A router spindle cools itself with a fan on the tail of its shaft, turning at up to 24,000 rpm in dusty 35 °C air. The fan draws air in along the axis and throws it outwards; a cover then turns it into ducts along the motor. We estimate 12 l/s, at up to 2,000 Pa.

Measure rearwards from the back face of the rear bearing seat. The fan is carried by a knurled brass bush, 14 mm outside, from 3 to 15.5 mm. A 12 mm washer and a screw head clamp the bush from behind and reach 21.1 mm; a driver must get at them. The cover leaves 60 mm of diameter, and its inner face is at 25.3 mm. Air enters through a barred opening 34 mm across, whose outer face is at 30 mm. Behind that opening the blades must stay 10 mm or more from the outer face, for fingers' sake. Yearly need: 3,000.

Air comes in along the axis and has to leave sideways, so this is a radial fan: nine straight blades on a 56 mm plate. The blade tips run on 54 mm, at 68 m/s. At best that gives 1.15 x 68² = 5,300 Pa, which leaves a margin for losses over the 2,000 Pa needed; the flow is to be tested.

Each blade weighs about 0.7 g at 19 mm radius and pulls 0.0007 x 0.019 x 2,513² = 84 N. The blades run into the 19 mm hub, where a root of about 21 mm² takes this at 4 MPa. Glass-filled nylon carries that easily. It is moulded over the bush, whose knurl keeps it from slipping.

The fan is 20 mm high at the blades' outer ends, and they slope down to the hub, which ends level with the bush. This clears washer and screw, and leaves 10.6 mm to the cover's outer face at the edge of the opening. Blades are 2.2 mm thick where they leave the plate, with 1° of draft, so the mould opens along the axis.

The model, in FreeCAD:

```python
"""Fan.

z = 0 is the plate's front face, 3 mm behind the back face of the rear bearing seat, and z runs rearwards.
TAIL_AT and FAN_AT count forwards instead, from a point 6 mm ahead of that back face.
"""

import math
import FreeCAD as App
import Part
from FreeCAD import Vector

TAIL_AT = -21
FAN_AT = -9
FAN_D, FAN_HUB, FAN_PLATE, FAN_HIGH, BLADES, BLADE, FAN_EYE = 56, 19, 2.5, 20, 9, 2.3, 46
BUSH_OD = 14
BUSH_LONG = FAN_AT - TAIL_AT + 0.5
ROOT = 0.8

tip = FAN_D / 2 - 1


def star(z, inset):
    """The outline of hub and blades at height z, drawn in by inset."""
    hub, half, root = FAN_HUB / 2 - inset, BLADE / 2 - inset, ROOT + inset
    cy = half + root
    cx = math.sqrt((hub + root) ** 2 - cy ** 2)
    lean = math.atan2(cy, cx)
    mid = math.radians(225) + lean / 2
    hx, hy = hub * math.cos(lean), hub * math.sin(lean)
    mx, my = cx + root * math.cos(mid), cy + root * math.sin(mid)
    end = tip - BLADE / 2
    step = 360 / BLADES
    edges = []
    for i in range(BLADES):
        def at(x, y, turn=i * step):
            return App.Rotation(Vector(0, 0, 1), turn).multVec(Vector(x, y, z))

        between = math.radians(step / 2)
        edges += [
            Part.Arc(at(hx, -hy), at(mx, -my), at(cx, -half)).toShape(),
            Part.LineSegment(at(cx, -half), at(end, -half)).toShape(),
            Part.Arc(at(end, -half), at(end + half, 0), at(end, half)).toShape(),
            Part.LineSegment(at(end, half), at(cx, half)).toShape(),
            Part.Arc(at(cx, half), at(mx, my), at(hx, hy)).toShape(),
            Part.Arc(
                at(hx, hy),
                at(hub * math.cos(between), hub * math.sin(between)),
                at(hx, -hy, (i + 1) * step),
            ).toShape(),
        ]
    return Part.Wire(edges)


# the blades hang on the hub, which carries their pull
taper = FAN_HIGH * math.tan(math.radians(1))
fan = Part.makeLoft([star(0, 0), star(FAN_HIGH, taper)], True, True)
fan = fan.fuse(Part.makeCylinder(FAN_D / 2, FAN_PLATE)).removeSplitter()

# where hub and blades meet the plate; the plate's rim is a single closed edge
feet = [e for e in fan.Edges if abs(e.CenterOfMass.z - FAN_PLATE) < 1e-3 and len(e.Vertexes) == 2]
fan = fan.makeFillet(0.6, feet)

# 10 mm from the grille's face behind its openings
fan = fan.cut(Part.makeCone((FAN_HUB + 2) / 2, FAN_EYE / 2, FAN_HIGH - BUSH_LONG, Vector(0, 0, BUSH_LONG)))
fan = fan.cut(Part.makeCylinder(BUSH_OD / 2, FAN_HIGH + 2, Vector(0, 0, -1)))

result = fan
Part.show(result)
```
